- Spreads the load of an antenna's stalk over thin sheet metal.
- The stalk is 20 across and 80 long, with an M8 thread 18 deep in its lower end. The antenna on top weighs 0.38 kg.
- Below lies a 3 mm aluminium sheet with a 9 hole; the screw comes up through it.
- From that hole the sheet reaches 45 to its rear edge. In front it is folded down, with its outer face 50 away and a 3 inside bend radius.
- In a 3 g shock the antenna tips the stalk with about 1.4 N m.
- Open to rain.
- 40 a year.

If the stalk stood straight on the sheet, 1.4 N m would press at a 10 mm radius, with 140 N at its edge, and work the sheet loose. A foot of 44 mm radius brings that to about 32 N.

The diameter of 88 mm is the largest that stays on the flat. The bend starts 50 - 6 = 44 mm in front of the hole.

The piece is round with one bore, so it is turned from a sawn slug of 6061 and left bare. The disc is 6 to 7 mm thick and rises in a cone to a 28 mm land, 12 mm high, under the stalk. The metal is thickest where the bending is greatest, and the slopes shed water.

The 9 mm bore is plain. The screw passes through sheet and foot and pulls on the stalk, so all three are clamped by one screw. An M8 x 30 leaves 15 mm in the stalk's thread.

The model, in build123d:

```python
"""Antenna foot."""

from functools import cache
from build123d import *

CLEAR = {3: 3.4, 4: 4.5, 5: 5.5, 6: 6.6, 8: 9, 10: 11, 12: 13}  # ISO 273 clearance holes
ANTENNA_FOOT = (88, 12)
STALK_D = 20


def outline(plane, points):
    """A closed outline on a plane; a third number rounds that corner."""
    with BuildSketch() as shape:
        with BuildLine():
            Polyline(*dict.fromkeys(p[:2] for p in points), close=True)
        make_face()
        for x, y, r in [p for p in points if len(p) == 3]:
            fillet(shape.vertices().sort_by_distance((x, y, 0))[0], r)
    face = shape.face()
    return plane * (face if face.normal_at().Z > 0 else -face)


def turned(profile, plane=Plane.XY, mode=Mode.ADD):
    """Revolves (radius, height) points about the plane's normal."""
    section = Plane(plane.origin, plane.x_dir, -plane.y_dir)
    revolve(outline(section, profile), Axis(plane.origin, plane.z_dir), mode=mode)


FOOT_PROFILE = [(STALK_D / 2 + 4, ANTENNA_FOOT[1]), (STALK_D / 2 + 10, ANTENNA_FOOT[1] - 5), (ANTENNA_FOOT[0] / 2 - 2, ANTENNA_FOOT[1] - 6), (ANTENNA_FOOT[0] / 2, ANTENNA_FOOT[1] - 8)]


@cache
def make_antenna_foot():
    with BuildPart() as foot:
        turned([(CLEAR[8] / 2, 0), (CLEAR[8] / 2, ANTENNA_FOOT[1]), *FOOT_PROFILE, (ANTENNA_FOOT[0] / 2, 0)])
    return foot.part


result = make_antenna_foot()
```
